Barrier chain leaves a square pail through this cover, which must stay on with 40 N of chain resting on it upside down and yet come off by hand. From the pail's centre axis, the mouth's inner face is at 116.3 mm and the rim bead at 121 mm; the bead is 6 mm deep, its underside slopes back 0.9 mm at 35 degrees, all corners are centred 78 mm from both middle planes, and the handle's legs pass at 126.8 mm. It also carries a swivelling hook that reaches 58 mm from a 10 mm stem, made for a 1.7 mm plate and held behind by a 22 mm washer, and pulled with up to 100 N; the links are 53 x 32 mm with a 7.7 mm bar, and 30,000 covers a year go outdoors at -20 to +45 °C.

I mould it in HDPE, 1.7 mm thick to suit the hook's stem, gated in the centre. HDPE is tough in the cold and stretches enough for ledges to strip off the core: 0.9 mm in 120 is under 1%.

The rim is a channel over the bead. A ledge on each straight side catches 0.9 mm under it, and a lip 0.1 mm inside the mouth keeps the pail's wall from bowing away. The corners have no ledge, so a hand can start there. Two 3 mm slots in each side let the skirt spread; a thin web closes them at the lower edge.

The outlet is a plain 50 mm hole: wider than a link, but shorter than its 53 mm length, so links must line up. Its edges are rounded 0.7 mm. Hole and hook lie on opposite sides, 65 and 84 mm off centre, so the hook cannot cover the outlet. The deck is sunk 9 mm to lower the hook.

CAD program (CadQuery, mm):

```python
"""Lid."""

import cadquery as cq
from math import radians, tan

PAIL_H = 330
BASE_HALF = 105.5
TAPER = 2.2
PAIL_WALL = 1.9
GATE_D, GATE_PAD = 4, 1.2  # the sprues of pail and lid are drilled off, which leaves a dimple
CORNER = 78  # flange, mouth, bead and lid have their corner centres here
BEAD_HALF = 121
BEAD_H = 6
LID_H, SKIRT_HALF, TOP_HALF, RIM_R = 23, 125.5, 123, 2.5
WELL_HALF, GUTTER_DEPTH, DECK_HALF, DECK_DEPTH = 110, 12, 99, 9
RING_R, RING_W, RING_DEPTH, DIMPLE_R = 26, 10, 1.5, 9
SLOT_AT, SLOT_W, SLOT_TOP, SLOT_END = 47, 3, 1.2, 17
SLOT_PLACES = [(side, y) for side in (0, 90, 180, 270) for y in (-SLOT_AT, SLOT_AT)]
HOLE_D, HOLE_Y, HOOK_Y = 50, -65, 84
LID_WALL, STEM_HOLE_D, SLOT_WEB, HOLE_EDGE_R = 1.7, 10.3, 0.9, 0.7
CATCH, CATCH_ANGLE, LEDGE_L, LEDGE_RUNOUT = 0.9, 35, 140, 15
LIP_T, LIP_H, LIP_LEAD, LIP_PLAY, CORNER_PLAY = 1.3, 6, 0.7, 0.1, 0.5


def wall_half(z):
    return BASE_HALF + z * tan(radians(TAPER))


def skirt_half(z):
    return TOP_HALF - (SKIRT_HALF - TOP_HALF) * z / LID_H


def ledge():
    """The ledge on +x: a pad that touches the bead, a sloping face under it, a long lead-in, and ends that run out into the skirt."""
    root, nose, under = skirt_half(-SLOT_END) - LID_WALL, BEAD_HALF - CATCH, -LID_WALL - BEAD_H
    tip = under - CATCH * tan(radians(CATCH_ANGLE))
    bar = (
        cq.Workplane("XZ")
        .polyline([(BEAD_HALF + 1, -LID_WALL), (BEAD_HALF - 0.06, -LID_WALL), (BEAD_HALF, under), (nose, tip), (nose + 0.05, tip - 0.7),
                   (root, 1 - SLOT_END)])
        .close()
        .extrude(LEDGE_L / 2, both=True)
    )
    end = LEDGE_L / 2 - (root - nose + 0.1) / tan(radians(LEDGE_RUNOUT))
    outline = (
        cq.Workplane("XY")
        .polyline([(root, -LEDGE_L / 2), (root, LEDGE_L / 2), (nose - 0.1, end), (nose - 0.1, -end)])
        .close()
        .extrude(-LID_H)
    )
    return bar.intersect(outline)


def skirt_slot():
    """A slot in the skirt on +x. Inside, it runs on to the skirt's edge and leaves a thin web."""
    back = BEAD_HALF - CATCH - 0.2
    return (
        cq.Workplane("XZ")
        .polyline([(back, -SLOT_TOP), (SKIRT_HALF, -SLOT_TOP), (SKIRT_HALF, -SLOT_END), (skirt_half(-SLOT_END) - SLOT_WEB, -SLOT_END),
                   (SKIRT_HALF - SLOT_WEB, -LID_H), (back, -LID_H)])
        .close()
        .extrude(SLOT_W / 2, both=True)
    )


w, deck, gutter, inner = LID_WALL, -DECK_DEPTH, -GUTTER_DEPTH, CORNER + 10
bead, mouth = BEAD_HALF + CORNER_PLAY, wall_half(PAIL_H) - PAIL_WALL - LIP_PLAY
top = [(inner, deck), (DECK_HALF, deck), (DECK_HALF + 2.5, gutter), (WELL_HALF - 1.5, gutter), (WELL_HALF, 0), (TOP_HALF, 0), (SKIRT_HALF, -LID_H)]
skirt = [(SKIRT_HALF - w, -LID_H), (bead, -w - BEAD_H), (bead - 0.2, -w)]
lip = [(mouth, -w), (mouth - 0.17, -LIP_H), (mouth - LIP_LEAD, -w - LIP_H), (mouth - LIP_T + 0.1, -w - LIP_H), (mouth - LIP_T, -w)]
well = [(WELL_HALF + 1.5, -w), (WELL_HALF, gutter - w), (DECK_HALF + 1.7, gutter - w), (DECK_HALF - 0.8, deck - w), (inner, deck - w)]

r = inner - CORNER
deck_edge = (
    cq.Workplane("XY", origin=(0, 0, deck))
    .moveTo(inner, 0)
    .lineTo(inner, CORNER)
    .tangentArcPoint((-r, r))
    .lineTo(-CORNER, inner)
    .tangentArcPoint((-r, -r))
    .lineTo(-inner, -CORNER)
    .tangentArcPoint((r, -r))
    .lineTo(CORNER, -inner)
    .tangentArcPoint((r, r))
    .close()
)
rim = (
    cq.Sketch()
    .polygon([*top, *skirt, *lip, *well, top[0]])
    .vertices(">Y")
    .fillet(RIM_R)
    .reset()
    .vertices(cq.selectors.BoxSelector((DECK_HALF - 1, -LID_H, -1), (WELL_HALF + 0.1, -5, 1)))
    .fillet(1.5)
    .reset()
)
lid = deck_edge.extrude(-w).union(cq.Workplane("XZ").placeSketch(rim).sweep(deck_edge))
lid = lid.cut(cq.Workplane("XY").circle(RING_R + 2).extrude(LID_H, both=True))

# ring and gate dimple
low, crest = deck - RING_DEPTH, RING_R - RING_W
line = [(0, low - 0.3 * GATE_D), (GATE_D / 2, low), (DIMPLE_R / 2, low), (DIMPLE_R, deck), (crest, deck), (crest + 3, low),
        (RING_R - 4, low), (RING_R, deck), (RING_R + 2, deck)]
ring = (
    cq.Workplane("XZ")
    .polyline([*line, *[(x, z - w) for x, z in line[:1:-1]], (0, low - w - GATE_PAD)])
    .close()
    .revolve(360, (0, 0, 0), (0, 1, 0))
)
lid = lid.union(ring)

for side in (0, 90, 180, 270):
    lid = lid.union(ledge().rotate((0, 0, 0), (0, 0, 1), side))
for side, y in SLOT_PLACES:
    lid = lid.cut(skirt_slot().translate((0, y, 0)).rotate((0, 0, 0), (0, 0, 1), side))

lid = lid.pushPoints([(0, HOOK_Y)]).hole(STEM_HOLE_D)
lid = lid.pushPoints([(0, HOLE_Y)]).hole(HOLE_D)
lid = lid.edges(cq.selectors.BoxSelector((-1, HOLE_Y - 1, -LID_H), (1, HOLE_Y + 1, 0))).fillet(HOLE_EDGE_R)

result = lid
```
